- Braces the free top end of a lift mast's left rail, above the last cross tie.
- Datum: x from the rail's outer face toward the mast's middle, y from the rail's rear face away from the load, z up from the tie's top.
- Rail: steel channel, its rear face covering x 0 to 50, its top at z 220.
- Tie: steel, reaching back to y 92, outer corner R25.
- Load: at full lift a roller of the inner mast pushes the rail sideways at z 180, with about 3.7 kN when the load is shifted off centre.
- Keep clear of a chain anchor that starts at x 139, and of the inner mast's crown, which comes down to z 230.
- Indoors. 300 a year.

The rail's last 220 mm stand free, and the sideways push comes near their end. I need a plate lying across the mast to take it, and a link from that plate to the rail. One piece of 8 mm S355, bent to an angle round the tie's corner, is both.

One leaf runs back from the rail's rear face. The other turns inward over the tie, 96 mm wide at its foot. If that leaf took the push alone, bending would be 3,700 × 180 / (8 × 96² / 6) = 54 MPa. The moment falls toward the top, so it tapers to 56 mm there.

The inner bend radius is 18 mm. The angle stands 4 mm inside the edges of tie and rail, which leaves a ledge for the weld. Its foot ends at x 100, clear of the chain anchor, and its top is level with the rail's.

CAD program (build123d, mm):

```python
"""Left tie gusset.

Drawn in the truck's coordinates: x from its centre line, y toward the load, z up from the floor.
The brief's datum lies at x -340, y 1492.5, z 1755, and its y runs the other way.
"""

from build123d import *

LIGHT = 8
PLATE = 20
RAIL = (125, 50)
FOOT_Z = (95, 225)
LUG_OUT = 30
TILT_Z = FOOT_Z[1] - PLATE - LUG_OUT
MAST_Y = 1555
OUTER_X = 340
MAST_BACK = MAST_Y - RAIL[0] / 2
OUTER_Z = (70, 1975)
TIE_Y, TIE_T, TIE_Z = (1400, 1465), 35, (TILT_Z + LUG_OUT, 1030, 1720)
GUSSET_X = (240, 280)
RIGHT = (1, 0, 0)
BEHIND = (0, 1, 0)
UP = (0, 0, 1)
CUT = Mode.SUBTRACT


def about(size, middle=0):
    return middle - size / 2, middle + size / 2


def outline(corners):
    """A sketch through corners (u, v) or (u, v, radius)."""
    with BuildSketch() as sketch:
        Polygon(*(corner[:2] for corner in corners), align=None)
        for u, v, *radius in corners:
            if radius and radius[0]:
                fillet(sketch.vertices().sort_by_distance((u, v, 0))[0], radius[0])
    return sketch.sketch


def strip(line, thick, radius):
    """The section of bent sheet about its middle line, with one inner radius or one for each bend."""
    radii = (0, *(radius if isinstance(radius, tuple) else [radius] * (len(line) - 2)), 0)
    spots = [Vector(*spot) for spot in line]
    ways = [(b - a).normalized() for a, b in zip(spots, spots[1:])]
    flanks = {1: [], -1: []}
    for spot, before, after, inner in zip(spots, ways[:1] + ways, ways + ways[-1:], radii):
        mitre = Vector(0, 0, 1).cross(before + after) / (1 + before.dot(after))
        turn = before.cross(after).Z
        for side, corners in flanks.items():
            corner = spot + mitre * (side * thick / 2)
            corners.append((corner.X, corner.Y, inner and inner + thick * (turn * side < 0)))
    return outline(flanks[-1] + flanks[1][::-1])


def prism(axis, sketch, span, mode=Mode.ADD):
    """Extrudes a sketch over span along "x", "y" or "z"; it is drawn in the other two, in their order."""
    plane, way = {"x": (Plane.YZ.offset(span[0]), RIGHT), "y": (Plane.XZ.offset(-span[0]), BEHIND), "z": (Plane.XY.offset(span[0]), UP)}[axis]
    extrude(plane * sketch, amount=span[1] - span[0], dir=way, mode=mode)


def make_tie_gusset():
    """The right one: bent round the tie's corner, and tapered toward the top."""
    foot, x, y = TIE_Z[2] + TIE_T, OUTER_X - LIGHT, TIE_Y[0] + LIGHT
    with BuildPart() as gusset:
        prism("z", strip([(x, MAST_BACK), (x, y), (GUSSET_X[0], y)], LIGHT, 18), (foot, OUTER_Z[1]))
        prism("y", outline([(GUSSET_X[0], foot), (GUSSET_X[1], OUTER_Z[1]), (GUSSET_X[0], OUTER_Z[1])]), about(LIGHT, y), CUT)
    return gusset.part


result = make_tie_gusset().mirror(Plane.YZ)
```
